A belt in a robot's wrist drives a hollow shaft, and a second shaft runs through the middle of it at another speed. Design the pulley on the hollow shaft. Distances run outward from the face of the wrist body.

- Belt: HTD 8M, 15 mm wide, from 5 to 20 mm. The other pulley has 24 teeth and the ratio is 1:1; that pulley guides the belt's outer edge.
- Hollow shaft: 25 mm, ending at 16 mm, with an involute spline of module 0.8, 29 teeth, 25°, on its last 12 mm.
- Inner shaft: 15 mm, with a hardened track from 11 to 22 mm.
- Oil comes up between the shafts and must not reach the belt. A lip seal of 15 × 26 × 5 mm is available.
- The next pulley begins at 22 mm.
- Peak torque 20 N m, 3,000 rpm.
- 2,000 a year.

Between body and next pulley there are 22 mm, and both a belt and a seal have to fit. So the seal goes into the pulley itself. The pulley is 19 mm wide: 14 mm of hub on the shaft's spline, then a 26 mm seat, 5 mm deep, where the seal runs on the inner shaft just past the hollow one's end.

It has 24 grooves and is 59.75 mm over the teeth. The toothed part is 17 mm wide, 2 mm more than the belt. A 66 mm flange guides the belt's inner edge, and the other edge is left to the second pulley.

I turn it from 7075-T6, mill the grooves and broach the spline. The alloy is light and strong enough: 20 N m on 29 teeth over 12 mm presses them with less than 10 MPa. The hub's spline teeth are cut thicker for a tight fit, and retaining compound closes the last path for oil.

The model, in FreeCAD:

```python
"""Hollow pulley. z runs outward from its flanged face, which lies 2 mm off the face of the wrist body."""

import math
import FreeCAD as App
import Part
from FreeCAD import Vector

Z = Vector(0, 0, 1)
SHRUNK = 0.03
MOUTH = 0.5


def polar(r, degrees):
    return Vector(r * math.cos(math.radians(degrees)), r * math.sin(math.radians(degrees)), 0)


SHAFT_D = 15
MID_TUBE = (25, 4)
SPLINE_MODULE, SPLINE_ANGLE, SPLINE_TEETH, SPLINE_PLAY = 0.8, 25, {15: 17, 25: 29, 40: 48}, 0.04
BELT_PITCH = 8
GROOVE = (2.65, 3.6, 0.8)
THROUGH_SEAL = (SHAFT_D, 26, 5)


def pulley_r(teeth):
    return round(teeth * BELT_PITCH / math.pi - 1.37, 2) / 2


def spline_bore(d, low, high):
    """The bore of a splined hub before it is broached, with its lead-ins."""
    r = SPLINE_MODULE * (SPLINE_TEETH[d] - 1.5) / 2
    return [(r + 1.5, high), (r, high - 1.5), (r, low + 1.5), (r + 1.5, low)]


TEETH = 24
PULLEY_WIDTH = 19
PULLEY_FLANGE = 2
SMALL_RIM = 33
HOLLOW_HUB, SEAL_R = PULLEY_WIDTH - THROUGH_SEAL[2], THROUGH_SEAL[1] / 2  # the hollow pulley holds the through shaft's seal, and retaining compound closes its spline


def spin(points):
    """Revolves a profile (radius, height) about z."""
    corners = [Vector(r, 0, z) for r, z in points]
    return Part.Face(Part.makePolygon(corners + corners[:1])).revolve(Vector(0, 0, 0), Z, 360)


def ring(edges, teeth):
    """The face within one tooth's edges, repeated around z."""
    return Part.Face(Part.Wire([edge.rotated(Vector(0, 0, 0), Z, 360 * k / teeth) for k in range(teeth) for edge in edges]))


def involute_gap(module, teeth, backlash, root=1.25, over=0.0, angle=20):
    """One flank of a tooth gap, from root to tip: (radius, half angle)."""
    pitch, pressure = module * teeth / 2, math.radians(angle)
    base, involute = pitch * math.cos(pressure), lambda a: math.tan(a) - a
    half = lambda r: (math.pi * module / 2 + backlash) / (2 * pitch) - involute(pressure) + involute(math.acos(min(base / r, 1)))
    low, high = pitch - root * module, pitch + module + over
    return [(r, half(r)) for r in (low + (high - low) * k / 4 for k in range(5))]


def spline_through(points):
    curve = Part.BSplineCurve()
    curve.interpolate(points)
    return curve.toShape()


def toothed_outline(teeth, flank):
    down, up = ([polar(r, 180 / teeth + s * math.degrees(a)) for r, a in flank] for s in (-1, 1))
    return ring([
        spline_through(down[::-1]),
        Part.LineSegment(down[0], up[0]).toShape(),
        spline_through(up),
        Part.LineSegment(up[-1], polar(flank[-1][0], 540 / teeth - math.degrees(flank[-1][1]))).toShape(),
    ], teeth)


def hub_flank(d):
    """A hub's spline reaches from inside its bore to 0.15 over the shaft; one that is pressed on has thicker teeth."""
    teeth = SPLINE_TEETH[d]
    return involute_gap(SPLINE_MODULE, teeth, SPLINE_PLAY + SHRUNK, root=0.9, over=d / 2 + 0.15 - SPLINE_MODULE * (teeth / 2 + 1), angle=SPLINE_ANGLE)


def belt_outline(teeth):
    """The rim with its belt grooves, the first of them on +x."""
    (r, deep, edge), tip = GROOVE, pulley_r(teeth)
    inner, outer = tip - deep + r, tip - edge
    turn = math.degrees(math.acos((inner ** 2 + outer ** 2 - (r + edge) ** 2) / (2 * inner * outer)))
    # where the tip radius leaves the rim, its middle, and where it meets the groove's own radius
    bottom, centre = Vector(inner, 0, 0), polar(outer, turn)
    start = polar(tip, turn)
    meet = bottom + (centre - bottom) * (r / (r + edge))
    middle = centre + (start + meet - centre * 2).normalize() * edge
    a, b, c = (Vector(v.x, -v.y, 0) for v in (start, middle, meet))
    return ring([
        Part.Arc(a, b, c).toShape(),
        Part.Arc(c, Vector(tip - deep, 0, 0), meet).toShape(),
        Part.Arc(meet, middle, start).toShape(),
        Part.Arc(start, polar(tip, 180 / teeth), polar(tip, 360 / teeth - turn)).toShape(),
    ], teeth)


rim = belt_outline(TEETH).extrude(Vector(0, 0, PULLEY_WIDTH - PULLEY_FLANGE))
rim.translate(Vector(0, 0, PULLEY_FLANGE))
part = Part.makeCylinder(SMALL_RIM, PULLEY_FLANGE).fuse(rim).removeSplitter()

bore = spin([
    (0, PULLEY_WIDTH),
    (SEAL_R + MOUTH, PULLEY_WIDTH),
    (SEAL_R, PULLEY_WIDTH - MOUTH),
    (SEAL_R, HOLLOW_HUB),
    *spline_bore(MID_TUBE[0], 0, HOLLOW_HUB),
    (0, 0),
])
part = part.cut(bore)

spline = toothed_outline(SPLINE_TEETH[MID_TUBE[0]], hub_flank(MID_TUBE[0])).extrude(Vector(0, 0, PULLEY_WIDTH))
result = part.cut(spline)
Part.show(result)
```
